Design the pin that fixes a lifting arm to its pivot journal on a walker frame.

Datum: the arm's inner face, measured outward. The arm is 10 mm aluminium plate with a reamed 12 mm hole. Against its outer face stands a steel journal sleeve, 60.2 mm long with a 12 mm bore. An M8 × 50 screw comes in from the sleeve's far end through a 3 mm washer and pulls your pin tight, so that arm and sleeve turn as one. Another link sweeps past 8 mm inside the arm's inner face.

The arm brings up to 1,500 N and tilts the joint with an estimated 50 N m. The pin goes into the arm on the bench and mustn't fall out before the screw is fitted. It needs a key to hold it while the screw is tightened. 200 a year.

Clamping carries this joint, so the pin is a draw bolt with a broad head. The head is 24 mm across, to spread the clamping over the soft plate, and only 4 mm high. That leaves 4 mm to the link that sweeps past.

The shank is 36 mm long: 10 mm in the arm and 26 mm in the sleeve. The screw reaches 47 mm into the sleeve and the pin's end is 34.2 mm in, so 12.8 mm of thread engages. The M8 thread is 17 mm deep, so the screw can't bottom.

For the first 8 mm under the head the shank is 12.03 mm, a light press in the arm that keeps it captive. The rest is 11.96 mm and slides into the sleeve.

It is turned from heat-treated 42CrMo4, since the tapped shank has thin walls under the screw's pull. A broached 6.1 mm hexagon, 4 mm deep, takes the key.

The part in FreeCAD (millimetres):

```python
"""Frame pin. z = 0 is the arm's inner face; the shank runs outward, toward -z."""

import math
import FreeCAD as App
import Part
from FreeCAD import Vector

LEAD_IN = 0.5
PITCH = {6: 1, 8: 1.25, 12: 1.75}
LINK_T = 10
PIN_HEAD_D, PIN_HEAD_H, PIN_KEY, PIN_KEY_DEPTH, PIN_PILOT_DEPTH = 24, 4, 6.1, 4, 12
SLIP_FIT = 0.04
PRESS_FIT = 0.03  # keeps the pin in the arm until its screw is on
FRAME_SHANK_D = 12
FRAME_PIN_L = 36
FRAME_THREAD_L = 17


def half_section(points):
    """The face (radius, z) of a turned shape."""
    corners = [Vector(x, 0, z) for x, z in points]
    return Part.Face(Part.makePolygon(corners + corners[:1]))


def turned(points):
    return half_section(points).revolve(Vector(0, 0, 0), Vector(0, 0, 1), 360)


def drill_point(d):
    return d / 2 / math.tan(math.radians(59))


def drilled(d, depth):
    """The room of a blind hole, from z = 0 down, with the drill's point."""
    return turned([(0, 0), (d / 2, 0), (d / 2, -depth), (0, -depth - drill_point(d))])


def tap_drill(d):
    return round(d - PITCH[d] + 0.01, 1)


def tapped(d, length):
    """The room of a blind tapped hole, drilled three pitches deeper than its thread."""
    core, depth = tap_drill(d), length + 3 * PITCH[d]
    return turned([(0, 0), (d / 2, 0), (d / 2, -length), (core / 2, -length), (core / 2, -depth), (0, -depth - drill_point(core))])


def hexagon(flats, z0, z1):
    r = flats / 2 / math.cos(math.radians(30))
    corners = [Vector(r * math.cos(math.radians(60 * i)), r * math.sin(math.radians(60 * i)), z0) for i in range(6)]
    return Part.Face(Part.makePolygon(corners + corners[:1])).extrude(Vector(0, 0, z1 - z0))


def capped_pin(shank):
    """A pivot pin with a flat socket head above z = 0; shank: its outline (radius, z) from the head to the tip."""
    r = PIN_HEAD_D / 2
    pin = turned([(0, PIN_HEAD_H), (r - 1.5, PIN_HEAD_H), (r, PIN_HEAD_H - 1.5), (r, 0), *shank, (0, shank[-1][1])])
    top = Vector(0, 0, PIN_HEAD_H)
    pin = pin.cut(drilled(PIN_KEY - 0.1, PIN_PILOT_DEPTH).translated(top))
    return pin.cut(hexagon(PIN_KEY, -PIN_KEY_DEPTH, 0).translated(top))


seat, r = (FRAME_SHANK_D + PRESS_FIT) / 2, (FRAME_SHANK_D - SLIP_FIT) / 2
part = capped_pin([(seat, 0), (seat, 2 - LINK_T), (r, 1 - LINK_T), (r, LEAD_IN - FRAME_PIN_L), (r - LEAD_IN, -FRAME_PIN_L)])
thread = tapped(8, FRAME_THREAD_L)
thread.Placement = App.Placement(Vector(0, 0, -FRAME_PIN_L), App.Rotation(Vector(1, 0, 0), 180))

result = part.cut(thread)
Part.show(result)
```
